- One pinion for three servomotors of a robot. On one it drives a gear wheel; on two it slides into a reducer's input as a spline.
- Datum: the motor's flange. The shaft is 19 mm across, starts at a shoulder at 4 mm and ends at 35 mm. Its 6 mm key lies from 9 to 31 mm, with its top 12 mm from the axis.
- An end screw with a 24 mm washer clamps the pinion to the shoulder.
- The wheel has 96 teeth of module 1.5, 91.5 mm away, from 21 to 35 mm.
- The reducer's internal spline has 26 teeth of module 1.5, from 18 to 37 mm.
- Peak torque 9 N m in the spline and 7 N m at the wheel; up to about 4,500 rpm, reversing, in grease.
- 900 a year.

The spline fixes 26 teeth of module 1.5, so the same part can serve all three motors. The teeth run from 20 to 36 mm ahead of the flange. They cover the wheel with 1 mm to spare at each side and stay inside the spline.

The pinion is 32 mm long on 31 mm of shaft, so the end washer clamps the pinion and not the shaft's end. Behind the teeth is a hub 32 mm across. The tooth roots are at 35.25 mm, so the hob runs out freely over it.

Strength is not critical. At the wheel, 7 / 0.0195 = 360 N gives about 50 MPa at the tooth root. Wear at speed is, hence 16MnCr5: turned, hobbed, case-hardened, then ground in the bore. The broached keyway leaves 0.3 mm above the key and about 5 mm of metal below the tooth roots.

The part in FreeCAD (millimetres):

```python
"""Input pinion. z = 0 is its hub end, on the shaft's shoulder 4 mm ahead of the motor's flange; z points to the shaft's end."""

import math
import FreeCAD as App
import Part
from FreeCAD import Vector


def polar(radius, angle):
    return Vector(radius * math.cos(math.radians(angle)), radius * math.sin(math.radians(angle)), 0)


MOTOR_SHAFT = 19
MODULE = 1.5
PINION_TEETH = 26
BACKLASH = 0.08
PINION_LENGTH = 32
PINION_FACE = 16
PINION_HUB = 32
KEY_WIDTH = 6
KEY_TOP = 12
EDGE = 0.5


def turned(profile, side):
    """A profile of (radius, level) revolved about z, with its seam towards side."""
    points = [side * r + Vector(0, 0, z) for r, z in profile]
    face = Part.Face(Part.makePolygon(points + points[:1]))
    return face.revolve(Vector(0, 0, 0), Vector(0, 0, 1), 360)


def teeth(module, count, start, end, backlash=BACKLASH, tip=1, root=1.25):
    """A spur gear of 20 degrees with a tooth on x."""
    pitch = module * count / 2
    base, low, high = pitch * math.cos(math.radians(20)), pitch - root * module, pitch + tip * module

    def roll(r):
        angle = math.acos(min(1, base / r))
        return math.tan(angle) - angle

    def half(r):
        return math.degrees((math.pi * module / 2 - backlash) / (2 * pitch) + roll(pitch) - roll(r))

    edges = []
    for k in range(count):
        def at(r, side, ahead=0):
            return polar(r, 360 * (k + ahead) / count + side * half(r))

        middle = (base + high) / 2
        edges += [
            Part.LineSegment(at(low, -1), at(base, -1)).toShape(),
            Part.Arc(at(base, -1), at(middle, -1), at(high, -1)).toShape(),
            Part.LineSegment(at(high, -1), at(high, 1)).toShape(),
            Part.Arc(at(high, 1), at(middle, 1), at(base, 1)).toShape(),
            Part.LineSegment(at(base, 1), at(low, 1)).toShape(),
            Part.LineSegment(at(low, 1), at(low, -1, 1)).toShape(),
        ]
    face = Part.Face(Part.Wire(edges))
    face.translate(Vector(0, 0, start))
    return face.extrude(Vector(0, 0, end - start))


KEYWAY_TOP = KEY_TOP + 0.3

hub = PINION_HUB / 2
outside = MODULE * (PINION_TEETH + 2) / 2
bore = MOTOR_SHAFT / 2
shoulder = PINION_LENGTH - PINION_FACE

# The blank's seam lies in a gap between two teeth
pinion = turned([
    (0, 0),
    (hub - EDGE, 0),
    (hub, EDGE),
    (hub, shoulder),
    (outside - EDGE, shoulder),
    (outside, shoulder + EDGE),
    (outside, PINION_LENGTH - EDGE),
    (outside - EDGE, PINION_LENGTH),
    (0, PINION_LENGTH),
], Vector(0, 1, 0))

# Tooth gaps
disc = Part.makeCylinder(MODULE * (PINION_TEETH + 4) / 2, PINION_FACE, Vector(0, 0, shoulder))
gaps = disc.cut(teeth(MODULE, PINION_TEETH, shoulder, PINION_LENGTH, tip=1.1))
pinion = pinion.cut(gaps)

# Bore, chamfered at both ends; its seam lies in the keyway
pinion = pinion.cut(turned([
    (0, 0),
    (bore + EDGE, 0),
    (bore, EDGE),
    (bore, PINION_LENGTH - EDGE),
    (bore + EDGE, PINION_LENGTH),
    (0, PINION_LENGTH),
], Vector(1, 0, 0)))

# Keyway
pinion = pinion.cut(Part.makeBox(KEYWAY_TOP, KEY_WIDTH, PINION_LENGTH, Vector(0, -KEY_WIDTH / 2, 0)))

result = pinion.removeSplitter()
Part.show(result)
```
